Upper half of the rear axle case for a tracked toy crawler. Datum: shaft centre; x toward the chassis, y along the shaft, z up. Its lower half joins at z 0.

Inside:
- 260 motor, axis x 19.4, z −9.6, top flat at z −0.4, y −4 to 23; its two 1.2 mm leads leave toward the chassis at y 23, z 1.2
- 2 × 18 gear pins at x 13.5 and 25.25, y −5 to −23
- final gear, tip radius 10.85, on 6 mm journals
- bushes, 10.6 × 14 with a 13 × 1.6 middle collar, at y ±73.6; their last 4 mm must stay bare

Outside:
- 6 mm link balls at (28.5, ±46, 0) and (25, ±5.5, 16.5); their links run to (74.7, ±21, 12.5) and (66.2, ±13, 32)
- a cap over the upper balls, from z 16.5 up, with 2 mm screws at (25, ±13)
- strut eyes, 4.7 bore, at (19, ±37, 7.9)
- track frames, each with a 14.3 mm collar from y 77 out and a plate at y 81.4 to 83; windows in it, radius 8.7 to 13, reach 40.8° above level. The frame must stop after 20°.

A track unit, centred at y 96, can push up with 50 N. Dirt; 60,000 a year.

With the bushes 147 mm apart and the gears in the middle, the case becomes a box with a tube to each side. It is injection moulded in ABS with 1.6 mm walls, and slides form the two strut posts. Solid, the two square pads on top would be 3 to 4 mm thick and show sink marks. Each therefore has a pocket from inside, 5.8 mm square and up to z 16.8, which leaves 1.6 mm. Under the round head on each pad, which rises to z 19.4, that would still be 2.6 mm, so a blind hole 2 mm across goes on from the pocket's middle to z 17.8.

The tubes taper from 19 mm across at y 44 to 16.6 at their ends. At y 44 the moment is 50 N × 52 mm. If the screws make both halves act as one tube, that is 7 MPa. If the halves slide on each other, it is 23 MPa, still about half of what ABS bears. Screw ears at y ±70 therefore close each tube close to its bush.

The tubes end at y 76.6, leaving the bush's last 4 mm bare for the track frame. Two tabs per side reach round the frame's collar into its windows. They rise 3.5 mm at radius 9.2, or 20.8°, which leaves 20° of rock. Ribs under the roof hold the motor down by its flat.

The model, in CadQuery:

```python
"""Rear upper shell."""

from math import atan2, cos, degrees, radians, sin, sqrt, tan
import cadquery as cq

WHEELBASE = 230
HUB_Z = 51  # on a flat floor, with both axles and all track units level
TRACK_V = 96  # middle of a belt from the middle of the car
WALL = 1.6
DRAFT = 1
FINE_DRAFT = 0.6  # ribs, bores and journals
SMALL = dict(d=2, pilot=1.6, clear=2.3, head=4.4, boss=4.6)  # holes for the 2 mm tapping screws
LARGE = dict(d=2.6, pilot=2.1, clear=2.9, head=5.5, boss=5.6)  # holes for the 2.6 mm tapping screws
JOURNAL_IN = 10.6
SPROCKET_END = -15
TAB_ROOT = 7.6
TAB_IN = 9.2
TAB_OUT = 12
TAB_T = 3.5
TAB_STEP = 81
TAB_END = 83.3
MODULE = 0.5
PINION_TEETH, WHEEL_TEETH, STAGE_TEETH, FINAL_TEETH = 10, 35, 12, 42
SECOND_U = MODULE * (STAGE_TEETH + FINAL_TEETH) / 2
FIRST_U = SECOND_U + MODULE * (STAGE_TEETH + WHEEL_TEETH) / 2
MOTOR_U = (FIRST_U + SECOND_U) / 2
MOTOR_W = -sqrt((MODULE * (PINION_TEETH + WHEEL_TEETH) / 2) ** 2 - (FIRST_U - MOTOR_U) ** 2)
MOTOR_V = -4  # the motor's front face
GEAR_V, GEAR_L, GEAR_PLAY = -7, 13.8, 0.3  # where the gears begin, their length over the hubs, their end play
WALL_IN, WALL_OUT = GEAR_V + GEAR_PLAY, GEAR_V - GEAR_L - GEAR_PLAY
PIN_D, PIN_L, PIN_V = 2, 18, -5
PIN_OVER = 0.5  # an ISO 2338 pin may be so much longer
FINAL_JOURNAL = 6
BUSH_D = JOURNAL_IN
BUSH_L = 14
BUSH_COLLAR = 13
BUSH_COLLAR_W = 1.6
NOSE_V = TRACK_V + SPROCKET_END - 0.4  # end of the bush that the track frame rides on
TUBE_V = NOSE_V - 4
REAR_BUSH_V = NOSE_V - BUSH_L / 2
CASE_U, CASE_V, CASE_TOP = 38, 29.5, 13
BARREL = [(14.5, 0), (14.5, 5), (17, 9), (17, 27), (14.2, 31.5), (13.8, 36), (9.5, 44), (8.3, TUBE_V)]  # rear axle: radius, place
BULGE_U, BULGE_V, BULGE_R = -6, 19, 17.5
REAR_SCREWS = [(-17, -BULGE_V), (-17, BULGE_V), (-7.5, -35), (-7.5, 35), (33.5, -18)]
TUBE_SCREWS, TUBE_EAR_H = [(u, v) for u in (-9.6, 9.6) for v in (-70, 70)], 5.8  # they close the rear tubes round their bushes
EAR_SCREW, EAR_H = (27.8, 37), 6.5
LEAD_V = 23
DRIVE_MOTOR = dict(d=24.2, flats=18.3, body=27, cap=5, tabs=3.5, shaft=9, boss=6.1)  # size 260
PIVOT_D = 4.4
BALL_D = 6
BALL_PLAY = 0.2
SOCKET_R = 4.6
MOUTH_NEAR, MOUTH_FAR = 60, 40  # half angles of a socket's mouth, on the side that the link leans to and on the other
LOWER_TUB, LOWER_AXLE = (40.3, 21, 63.5), (28.5, 46, 0)
UPPER_TUB, UPPER_AXLE = (48.8, 13, 83), (25, 5.5, 16.5)
AXLE_CAP_SCREW = 13
STRUT_FOOT = (19, 37, 7.9)
STRUT_PIVOT_L = 4.8
AXLE_X = WHEELBASE / 2


def from_tub(on_axle):
    """A point of the axle in the car's frame: x rearward from the car's middle, z from the floor. y is kept, as both halves are alike."""
    return cq.Vector(AXLE_X - on_axle[0], on_axle[1], HUB_Z + on_axle[2])


LOWER_WAY, UPPER_WAY = from_tub(LOWER_AXLE) - cq.Vector(*LOWER_TUB), from_tub(UPPER_AXLE) - cq.Vector(*UPPER_TUB)
LOWER_SPLAY, UPPER_SPLAY = (degrees(atan2(w.y, w.x)) for w in (LOWER_WAY, UPPER_WAY))
UPRIGHT = cq.Plane.named("XY")
ALONG_Y = cq.Plane.named("ZX")


def rect(x0, x1, y0, y1, r=0):
    sketch = cq.Sketch().push([((x0 + x1) / 2, (y0 + y1) / 2)]).rect(abs(x1 - x0), abs(y1 - y0)).reset()
    return sketch.vertices().fillet(r).reset() if r else sketch


def pad(sketch, z0, z1, draft=DRAFT, edge=0):
    """An extrusion from z0 that narrows toward z1 by its draft; edge rounds its upper end."""
    feature = cq.Workplane("XY", origin=(0, 0, z0)).placeSketch(sketch).extrude(z1 - z0, taper=draft)
    return feature.faces(">Z").edges().fillet(edge) if edge else feature


def rib(x0, x1, y0, y1, root, top):
    """A drafted wall whose sizes hold at its top."""
    more = abs(top - root) * tan(radians(FINE_DRAFT))
    return pad(rect(x0 - more, x1 + more, y0 - more, y1 + more), root, top, FINE_DRAFT)


def turned(profile, at=(0, 0), on=UPRIGHT):
    """A revolve of (radius, height) corners about the normal of a plane."""
    feature = cq.Workplane("XZ").polyline(profile).close().revolve(360, (0, 0), (0, 1))
    return cq.Workplane(obj=feature.val().moved(cq.Location(on) * cq.Location(cq.Vector(at[0], at[1], 0))))


def post(d, z0, z1, at=(0, 0), on=UPRIGHT, draft=DRAFT):
    """A round boss or pocket, d across at z0, that narrows toward z1."""
    return turned([(0, z0), (d / 2, z0), (d / 2 - abs(z1 - z0) * tan(radians(draft)), z1), (0, z1)], at, on)


def pilot(screw, mouth, floor, at=(0, 0), on=UPRIGHT):
    """The cored hole that a tapping screw forms its thread in."""
    return post(screw["pilot"], mouth, floor, at, on, FINE_DRAFT)


def ball_socket(at, way, mouth):
    """The room for a link's ball, and the mouth that its neck swings in."""

    def polar(r, angle):
        return r * cos(radians(angle)), r * sin(radians(angle))

    flare, seat = SOCKET_R + 1.8, (BALL_D + BALL_PLAY) / 2
    return (
        cq.Workplane("XY")
        .moveTo(flare, 0)
        .threePointArc(polar(flare, mouth / 2), polar(flare, mouth))
        .lineTo(*polar(seat, mouth))
        .threePointArc(polar(seat, (mouth + 180) / 2), (-seat, 0))
        .close()
        .revolve(360, (0, 0), (1, 0))
        .rotate((0, 0, 0), (0, 0, 1), way)
        .translate(at)
    )


def side_plane(side):
    """Sketches in (x, z) on the side of -y (-1) and in (-x, z) on that of +y (1), heights outward."""
    return cq.Plane((0, 0, 0), (-side, 0, 0), (0, side, 0))


def strut_post(centre, side, root):
    """The post that a strut's eye sits on, from the wall at root."""
    at, start = (-side * centre[0], centre[2]), centre[1] - STRUT_PIVOT_L / 2
    return (
        post(6.2 + 2 * (start - root) * tan(radians(3)), root, start, at, side_plane(side), 3)
        .union(post(PIVOT_D, start, start + STRUT_PIVOT_L, at, side_plane(side), FINE_DRAFT))
        .cut(pilot(SMALL, start + STRUT_PIVOT_L, start + STRUT_PIVOT_L - 8.8, at, side_plane(side)))
    )


def ear_outline(side):
    u, v, _ = LOWER_AXLE
    return (
        rect(EAR_SCREW[0] - 3.5, EAR_SCREW[0] + 3.5, side * (CASE_V - 1.2), side * v)
        .push([(u, side * v)])
        .circle(SOCKET_R)
        .reset()
        .clean()
    )


def link_seat(length, width, z0, z1):
    """A slot-shaped pad under the upper links, length between its centres."""
    return (
        cq.Workplane("XY", origin=(UPPER_AXLE[0], 0, z0))
        .slot2D(length + width, width, 90)
        .extrude(z1 - z0, taper=DRAFT)
    )


def rear_body(t):
    """The rear case, t inside its skin."""
    half = [(r - t, v) for r, v in BARREL[1:-1]] + [(BARREL[-1][0] - t, REAR_BUSH_V - BUSH_L / 2 if t else TUBE_V - 0.15)]
    end = half[-1][1] + 0.15
    body = turned([(0, -end), *[(r, -v) for r, v in half[::-1]], *half, (0, end)], on=ALONG_Y)
    for side in (-1, 1):
        shape = [(0, 8.4 - t), (11 - t / 2, 8 - t), (BULGE_R - 1.2 - t, 4.4 - t / 2)] + ([] if t else [(BULGE_R - 1.1, 3.2), (BULGE_R, 3), (BULGE_R, 1.8), (BULGE_R - 0.6, 1.6)])
        body = body.union(turned([(r, side * BULGE_V + k * v) for k in (1, -1) for r, v in shape[::k]], (0, BULGE_U), ALONG_Y))
    body = body.intersect(cq.Workplane("XY").box(300, 300, 100, centered=(True, True, False)))
    return body.union(pad(rect(2 + t, CASE_U - t, t - CASE_V, CASE_V - t, 4 - t), 0, CASE_TOP - t, edge=2 - t))


def track_stops(root, start):
    """The tabs that stop the track units; they start inside the tube's wall, root from its axis, and rise from start along it."""
    corners = [(root, start), (root + 1.2, start), (TAB_OUT, start + 4.5), (TAB_OUT, TAB_END), (TAB_IN, TAB_END), (TAB_IN, TAB_STEP), (TAB_ROOT, TAB_STEP), (TAB_ROOT, TUBE_V - 0.4), (root, TUBE_V - 0.4)]
    tab = cq.Workplane("XY").polyline(corners).close().extrude(TAB_T, taper=FINE_DRAFT)
    return tab.mirror("YZ", union=True).mirror("XZ", union=True)


def rear_skin():
    skin = rear_body(0)
    # the ears for the lower links and, on top, the seat for the upper ones
    for side in (-1, 1):
        skin = skin.union(pad(ear_outline(side), 0, EAR_H))
    skin = skin.union(link_seat(2 * AXLE_CAP_SCREW, 2 * SOCKET_R + 0.2, CASE_TOP - 0.5, UPPER_AXLE[2]))
    skin = skin.union(track_stops(6.9, 69.5))
    for at in TUBE_SCREWS:
        skin = skin.union(post(6.6, 0, TUBE_EAR_H, at))
    for side in (-1, 1):
        skin = skin.union(pad(rect(-3, 6, side * 9.5, side * 18.5, 2), 14, 18.4))
        skin = skin.union(post(4.6, 18.4, 19.4, (1.5, side * 14), draft=10))
    for u in (8.5, 11.5):
        skin = skin.union(pad(rect(u - 0.8, u + 0.8, -16, 16, 0.6), CASE_TOP - 0.5, CASE_TOP + 3.2))
    return skin


def case_room(screws):
    """The hollow of a shell, less the walls that carry the gears and the screw bosses."""
    room = rear_body(WALL).union(link_seat(2 * (AXLE_CAP_SCREW - 3), 6, CASE_TOP - 2, UPPER_AXLE[2] - 4.2))
    room = room.cut(rib(-26, 40, WALL_IN, MOTOR_V - 0.25, 22, 0))
    room = room.cut(rib(-26, 40, WALL_OUT - 2.7, WALL_OUT, 22, 0))
    for u in (FIRST_U, SECOND_U):  # these close the pins' seats
        room = room.cut(rib(u - 2, u + 2, PIN_V - PIN_L - PIN_OVER - 0.8, WALL_OUT - 1, 22, 0))
    for at in screws:
        room = room.cut(post(LARGE["boss"] + 0.45, 22, 0, at, draft=FINE_DRAFT))
    return room.cut(rib(screws[-1][0] - 2.4, 40, WALL_OUT - 1, screws[-1][1] + 2.4, 22, 0))  # joins the last boss to its corner


shell = rear_skin().cut(case_room(REAR_SCREWS))

# The half bores and sockets that the two shells close between them.
shell = shell.cut(post(FINAL_JOURNAL + 0.2, WALL_OUT - 3.2, MOTOR_V + 0.3, on=ALONG_Y, draft=0))
for u in (FIRST_U, SECOND_U):
    shell = shell.cut(post(PIN_D + 0.04, PIN_V - PIN_L - PIN_OVER, PIN_V + 0.1, (0, u), ALONG_Y, 0))
for side in (-1, 1):
    r, groove = BUSH_D / 2 + 0.03, BUSH_COLLAR_W / 2 + 0.05
    half = [(0, 9.3), (r, 9.2), (r, groove + 0.03), (BUSH_COLLAR / 2 + 0.15, groove)]
    shell = shell.cut(turned([(x, side * REAR_BUSH_V + k * v) for k in (1, -1) for x, v in half[::k]], on=ALONG_Y))
    shell = shell.cut(pad(rect(EAR_SCREW[0] - 1.8, EAR_SCREW[0] + 1.8, side * CASE_V, side * (EAR_SCREW[1] - 3.6)), 0, EAR_H - WALL))
    shell = shell.cut(ball_socket((LOWER_AXLE[0], side * LOWER_AXLE[1], 0), -side * LOWER_SPLAY, MOUTH_NEAR))

for at in REAR_SCREWS:
    if at in REAR_SCREWS[:2]:  # spigots set the shells to each other
        shell = shell.union(post(4.4, 0, -0.9, at, draft=5))
    shell = shell.cut(pilot(LARGE, -0.9, 8.5, at))
for side in (-1, 1):
    shell = shell.cut(pilot(SMALL, 0, EAR_H - 1.4, (EAR_SCREW[0], side * EAR_SCREW[1])))
    shell = shell.cut(pilot(SMALL, UPPER_AXLE[2], CASE_TOP - 3, (UPPER_AXLE[0], side * AXLE_CAP_SCREW)))
    shell = shell.cut(ball_socket((UPPER_AXLE[0], side * UPPER_AXLE[1], UPPER_AXLE[2]), -side * UPPER_SPLAY, MOUTH_FAR))
    shell = shell.union(strut_post(STRUT_FOOT, side, CASE_V - 1))
for v in (3, 14):  # these hold the motor down
    shell = shell.union(rib(MOTOR_U - 5, MOTOR_U + 5, v - 0.6, v + 0.6, CASE_TOP - 0.6, MOTOR_W + DRIVE_MOTOR["flats"] / 2 + 0.03))
shell = shell.cut(pad(rect(CASE_U - 3, CASE_U + 1, LEAD_V - 2.2, LEAD_V + 2.2), 0, 2.4, draft=0))

for at in TUBE_SCREWS:
    shell = shell.cut(pilot(SMALL, 0, TUBE_EAR_H - 1, at))
for side in (-1, 1):  # these core the square pads on top, and the round head on each
    shell = shell.cut(pad(rect(-1.4, 4.4, side * 11.1, side * 16.9), 14, 16.8))
    shell = shell.cut(post(2, 16, 17.8, (1.5, side * 14)))

result = shell
```
